Between a drone's water pipe and its screw-in jet tip we need a connecting piece, which also carries a plastic outer sleeve. Zero is the end of the pipe; positive is forward.

- Pipe: stainless steel, 10 mm outside, 8 mm inside, arriving from behind. The joint is permanent and watertight.
- Tip: M8 × 1 male thread 12 mm long, with its first 1.5 mm left plain, and a 14 mm hexagon whose shoulder seats at 22 mm. An 8 × 1.5 mm O-ring seals under the shoulder. Crews unscrew the tip to clean it.
- Sleeve: bored 14.0 mm from a step at -14 mm to 22 mm. It must stay on by itself.

Pressure is 5 bar. With the jet blocked, the water pulls the piece off the pipe with about 40 N. Always damp. We make 50 a year.

Everything here is round and on one axis, so it is a lathe part. C360 brass turns quickly, stands water and solders to the stainless pipe.

The rear socket is 10.1 mm wide and 14 mm deep, which leaves a 0.05 mm gap all round for solder. Over about 440 mm² of joint, 40 N is only 0.09 MPa. The bore then narrows to 7 mm, so the pipe stops on a step.

The front is threaded M8 × 1 to 14 mm, deeper than the tip's 12 mm, so the tip seats on its shoulder and not on the thread's end. The first 3 mm are opened to 8.6 mm for the tip's plain neck.

An 11.8 mm recess, 1.15 mm deep, squeezes the 1.5 mm O-ring by about a quarter. It leaves 1.1 mm of wall outside.

The outside is 14.08 mm, a 0.08 mm press in the sleeve, with a tapered start at the rear, where the sleeve is pushed on from behind. That press alone will not keep the sleeve on: plastic under steady strain loses about half its grip over months, and in acetal 30 °C of warming near a fire takes another 0.04 mm. Together they leave a smooth outside no grip at all (0.08 / 2 - 0.04 = 0). So a diamond knurl from 4 to 16 mm, raised to 14.3 mm, bites into the sleeve. It is 0.3 mm wider than the sleeve's bore, and the same losses still leave 0.11 mm of that. The program draws it as a plain band over its crests.

CAD program (CadQuery, mm):

```python
"""Nozzle body, along its axis with +z forward. The end of the pipe is at z = 44."""

import cadquery as cq

GLUE = 0.1  # play of bonded and soldered sockets
LEAD_IN = 0.4  # chamfer of bores and spigots
LANCE_D = 10
LANCE_START = 26
LANCE_LENGTH = 330
GROOVE_DEPTH = 1.15
NOZZLE_Y = 312
SLEEVE_L = 66
JET_BODY_D = 14
JET_BODY_Z = 30
JET_PRESS = 0.08
JET_KNURL = (48, 60)  # bites into the sleeve
JET_KNURL_D = 14.3  # over its crests
JET_SOCKET = LANCE_START + LANCE_LENGTH - NOZZLE_Y
TIP_THREAD = (8, 1, 12)
TIP_GROOVE_D = 11.8
JET_THREAD_DEPTH = 14
JET_BORE = 7
MOUTH_DEPTH = 3  # plain bore that takes the tip's neck
JET_MOUTH_D = 8.6
JET_BODY_OUTSIDE = [(JET_BODY_D / 2 - LEAD_IN, JET_BODY_Z), ((JET_BODY_D + JET_PRESS) / 2, JET_BODY_Z + 1), ((JET_BODY_D + JET_PRESS) / 2, SLEEVE_L)]


def post(d, z0, z1):
    """Upright cylinder from z0 to z1."""
    return cq.Workplane("XY", origin=(0, 0, z0)).circle(d / 2).extrude(z1 - z0)


result = (
    cq.Workplane("XZ")
    .polyline([(0, JET_BODY_Z), *JET_BODY_OUTSIDE, (0, SLEEVE_L)])
    .close()
    .revolve(360, (0, 0, 0), (0, 1, 0))
    .union(post(JET_KNURL_D, *JET_KNURL))  # diamond knurl, drawn as a plain band
    .cut(post(LANCE_D + GLUE, JET_BODY_Z, JET_SOCKET))
    .cut(post(JET_BORE, JET_BODY_Z, SLEEVE_L))
    .cut(post(TIP_THREAD[0], SLEEVE_L - JET_THREAD_DEPTH, SLEEVE_L))
    .cut(post(JET_MOUTH_D, SLEEVE_L - MOUTH_DEPTH, SLEEVE_L))
    .cut(post(TIP_GROOVE_D, SLEEVE_L - GROOVE_DEPTH, SLEEVE_L))
)
```
